The upright axis of a glue robot runs in an aluminium housing that is open at its lower end, right above the work. A plate is wanted to close it and to hold the foot of the front cover. Sideways sizes are from the housing's centreline, depths forward from its rail seats.

- The housing is 98 wide, from depth −40 to 12.5, with M4 threads at ±43, depths −11 and −32.
- The cover in front is 82 wide. Its inner face lies at depth 28 and is flat over ±30. Its side edges reach back to depth 24.
- The cover's two M3 screws enter from the front at ±14, 3.5 mm below the housing's end.
- Work passes underneath, so nothing may stand out below.
- The belt's jack screw ends 2 mm above the plate, which must come off to reach it.
- Loads are only knocks and the cover's weight.
- 500 a year.

Closing the end is easy; the cover's screws set the thickness. They enter the plate's edge 3.5 mm below the housing, so a 7 mm plate puts them in the middle, with 2 mm of metal on each side of the M3 thread. The threads are 8 mm deep.

I mill it from 6061-T6 plate, because the edge threads and the countersinks need machining anyway. The outline follows the housing at 98 mm wide, then steps in to the cover's 82 mm and stops at depth 23, 1 mm short of the cover's side edges. A tongue 58 mm wide runs forward to depth 28, where the flat of the cover rests on it. The inner corners have a 3.5 mm radius, for the cutter.

Four countersunk M4 screws hold the plate, so its underside stays flush above the work. Their heads are 9 mm across and end 1.5 mm inside the edge. With those four out, and the cover's two, the belt's jack is open to a key.

The part in CadQuery (millimetres):

```python
"""Z bottom plate, drawn upside down: z = 0 lies against the housing's end, and the underside is up. y is the depth."""

import cadquery as cq

BACK = (0, 1, 0)
BOTH = (-1, 1)
G18 = 9.728  # pipe thread G1/8, ISO 228
NOSE_D = 15  # cartridge nose S15 x 2.5
PITCH = {3: 0.5, 4: 0.7, 5: 0.8, 6: 1, G18: 0.907, NOSE_D: 2.5}
CORE = {3: 2.5, 4: 3.3, 5: 4.2, 6: 5, G18: 8.8, NOSE_D: 12.5}
CLEAR = {3: 3.4, 4: 4.5, 5: 5.5, 6: 6.6}
PLATE_TOP = 23
MAST_HALF = 49
MAST_FRONT = 12.5
MAST_BACK = -40
MAST_PORTS = [(s * 43, z) for s in BOTH for z in (-11, -32)]
SHIELD_HALF = 41
SHIELD_FLAT = 30
SHIELD_FRONT = 31
SHIELD_T = 3
SHIELD_SCREW = 14
Z_END_T = 7
Z_BOTTOM_SCREWS = {4: MAST_PORTS}


def mirrored(*corners):
    """All corners (x, y, radius), from those of the right half."""
    return [*corners, *[(-x, y, radius) for x, y, radius in reversed(corners)]]


def tapped(body, plane, points, size, deep):
    """Blind threads, drilled three pitches deeper."""
    return (
        body.copyWorkplane(cq.Workplane(plane))
        .pushPoints(points)
        .hole(size, deep)
        .pushPoints(points)
        .hole(CORE[size], deep + 3 * PITCH[size])
    )


def countersunk(body, plane, points, size):
    """For ISO 10642."""
    return (
        body.copyWorkplane(cq.Workplane(plane))
        .pushPoints(points)
        .cskHole(CLEAR[size], 2 * 1.12 * size, 90)
    )


half_outline = [(MAST_HALF, MAST_BACK, 1), (MAST_HALF, MAST_FRONT, 1), (SHIELD_HALF, MAST_FRONT, 3.5), (SHIELD_HALF, PLATE_TOP, 1)]
fixings = Z_BOTTOM_SCREWS

tongue = SHIELD_FRONT - SHIELD_T
corners = mirrored(*half_outline, (SHIELD_FLAT - 1, PLATE_TOP, 3.5), (SHIELD_FLAT - 1, tongue, 1))
plate = cq.Workplane("XY").polyline([(x, y) for x, y, _ in corners]).close().extrude(Z_END_T)
for x, y, radius in corners:
    corner = cq.selectors.NearestToPointSelector((x, y, Z_END_T / 2))
    plate = plate.edges("|Z").edges(corner).fillet(radius)

underside = cq.Plane(origin=(0, 0, Z_END_T), xDir=(1, 0, 0), normal=(0, 0, 1))
for size, ports in fixings.items():
    plate = countersunk(plate, underside, ports, size)

tongue_end = cq.Plane(origin=(0, tongue, Z_END_T / 2), xDir=(1, 0, 0), normal=BACK)
plate = tapped(plate, tongue_end, [(s * SHIELD_SCREW, 0) for s in BOTH], 3, 8)

result = plate
```
